Pupils will lean on and poke at a small display on the top deck of a robot car, so its bare glass needs a frame. The glass is 16.6 × 24.7 mm and 1.4 mm thick, and sits on foam with its face 3.7 mm above the deck. Its lit area, about 10.9 × 21.7 mm, lies 1.6 mm off centre across the width. From the long edge on the opposite side a flexible tail 9.4 mm wide leaves just below the face and loops down to the deck, reaching 10.6 mm from the glass's centre. The deck is 1.6 mm thick, with two plated 1.3 mm holes on the centreline, 12.95 mm to each end. A connector's feet start 9.9 mm from the centre, on the side away from the tail. The frame must not dazzle. Output is 3,000 a year.

A moulded frame would need walls of about 1 mm. Steel sheet of 0.3 mm gives a slimmer frame that takes a finger's push and can be soldered straight to the deck. At this volume the blank is laser-cut, which saves a blanking die, and its four walls are folded down.

The frame is 17.6 × 26.2 mm outside and 4 mm high, so its top rests on the glass at 3.7 mm. Inside it leaves 0.2 mm beside the glass and 0.45 mm at its ends. The window of 11.8 × 22.8 mm is shifted by 1.6 mm and shows about half a millimetre round the lit area.

The walls stop 0.7 mm short of each corner, so they fold without tearing or meeting. A gap of 10.4 mm in one long wall lets the tail out with 0.5 mm on each side.

Two tabs, 1 mm wide and 1.6 mm long, enter the plated holes and end flush below. The steel is tinned for soldering, then painted black with the tabs masked.

The part in FreeCAD (millimetres):

```python
"""Display bezel."""

import FreeCAD as App
import Part
from FreeCAD import Vector

BEZEL_W, BEZEL_L, BEZEL_H, BEZEL_T, BEZEL_R, BEZEL_CORNER = 17.6, 26.2, 4, 0.3, 0.3, 0.7
BEZEL_WINDOW, BEZEL_WINDOW_X, BEZEL_NOTCH = (11.8, 22.8), -1.6, 10.4
BEZEL_TAB_W = 1
BEZEL_TAB_L = 1.6

under, outer = BEZEL_H - BEZEL_T, BEZEL_R + BEZEL_T


def make_channel(span, length):
    """A channel along Y, open below, with rounded top corners."""
    half = length / 2 - BEZEL_CORNER
    points = [
        (-span / 2, 0),
        (BEZEL_T - span / 2, 0),
        (BEZEL_T - span / 2, under),
        (span / 2 - BEZEL_T, under),
        (span / 2 - BEZEL_T, 0),
        (span / 2, 0),
        (span / 2, BEZEL_H),
        (-span / 2, BEZEL_H),
    ]
    profile = Part.makePolygon([Vector(x, -half, z) for x, z in points + points[:1]])
    channel = Part.Face(profile).extrude(Vector(0, 2 * half, 0))
    for z, radius in ((BEZEL_H, outer), (under, BEZEL_R)):
        edges = [e for e in channel.Edges
                 if abs(e.CenterOfMass.y) < 0.01 and abs(e.CenterOfMass.z - z) < 0.01]
        channel = channel.makeFillet(radius, edges)
    return channel


bezel = make_channel(BEZEL_W, BEZEL_L)
across = make_channel(BEZEL_L, BEZEL_W).rotated(Vector(0, 0, 0), Vector(0, 0, 1), 90)
bezel = bezel.fuse(across).removeSplitter()

window_w, window_l = BEZEL_WINDOW
window = Part.makeBox(window_w, window_l, BEZEL_T,
                      Vector(BEZEL_WINDOW_X - window_w / 2, -window_l / 2, under))
notch = Part.makeBox(2 * BEZEL_CORNER, BEZEL_NOTCH, BEZEL_H,
                     Vector(BEZEL_W / 2 - BEZEL_CORNER, -BEZEL_NOTCH / 2, 0))  # lets the display's tail out
bezel = bezel.cut(window).cut(notch)

tabs = [Part.makeBox(BEZEL_TAB_W, BEZEL_T, BEZEL_TAB_L, Vector(-BEZEL_TAB_W / 2, y, -BEZEL_TAB_L))
        for y in (-BEZEL_L / 2, BEZEL_L / 2 - BEZEL_T)]

result = bezel.multiFuse(tabs).removeSplitter()
Part.show(result)
```
